Soap solution must stay out of a plastic terminal box with mains wiring inside. Your part seals its lid.

From the lid's centre: the box is 78 x 80 mm outside, with corner radii of 6 and a rim 2.5 wide. In each corner the rim widens round a screw at (±34, ±35), with a 5 mm radius toward the inside. The screws are small self-tappers in plastic and the lid is only 3 thick, so it can't be pulled down hard. Round stops, 5.6 in diameter, hold the lid 1.4 above the rim. The screw holes in the lid are not sealed. Ambient is 0 to 50 °C, and the lid comes off now and then for service.

Water can get in at the screw holes, so the seal has to run inside all four screws. It is a closed loop that follows the rim and curves round each corner stop at 2.8 mm radius. The stops thereby locate it while the lid goes on.

Small screws and a thin lid call for a soft material: closed-cell EPDM foam, 2 mm thick, squeezed to 1.4 by the stops. Open cells would soak up the soap solution and let it through to the wiring. The squeeze is 30%, enough to follow an uneven moulding without bowing the lid between its screws.

The loop is die-cut from sheet and 3.1 wide, since a narrower strip tears in cutting and handling. The rim is only 2.5, so 2.2 lies on it, 0.3 inside the outer edge, and 0.9 hangs over the opening, where it does no harm.

The part in FreeCAD (millimetres):

```python
"""Lid gasket. Runs inside the four screws."""

import math

import FreeCAD as App
import Part
from FreeCAD import Vector

GASKET_T = 2
BOX_W = 78
BOX_H = 80
BOX_T = 2.5


def rounded(corners):
    """A face through square corners (x, y, radius), counter-clockwise."""
    points = [Vector(x, y, 0) for x, y, r in corners]
    arcs = []
    for i, (x, y, r) in enumerate(corners):
        corner = points[i]
        back = (points[i - 1] - corner).normalize()
        ahead = (points[(i + 1) % len(points)] - corner).normalize()
        start = corner + back * r
        middle = corner + (back + ahead) * (r * (1 - math.sqrt(0.5)))
        end = corner + ahead * r
        arcs.append((start, middle, end))

    edges = []
    for i, (start, middle, end) in enumerate(arcs):
        next_start = arcs[(i + 1) % len(arcs)][0]
        edges.append(Part.Arc(start, middle, end).toShape())
        edges.append(Part.LineSegment(end, next_start).toShape())
    return Part.Face(Part.Wire(edges))


def box_mouth(by):
    """The mouth of the box, grown by a distance all round."""
    x, y, boss = BOX_W / 2 - BOX_T + by, BOX_H / 2 - BOX_T + by, 7.5
    quarter = [
        (x, y - boss, 1.5 + by),
        (x - boss, y - boss, 5 - by),
        (x - boss, y, 1.5 + by),
    ]
    half = quarter + [(-u, v, r) for u, v, r in reversed(quarter)]
    return rounded(half + [(-u, -v, r) for u, v, r in half])


outer = box_mouth(2.2).extrude(Vector(0, 0, GASKET_T))
inner = box_mouth(-0.9).extrude(Vector(0, 0, GASKET_T))

result = outer.cut(inner)
Part.show(result)
```
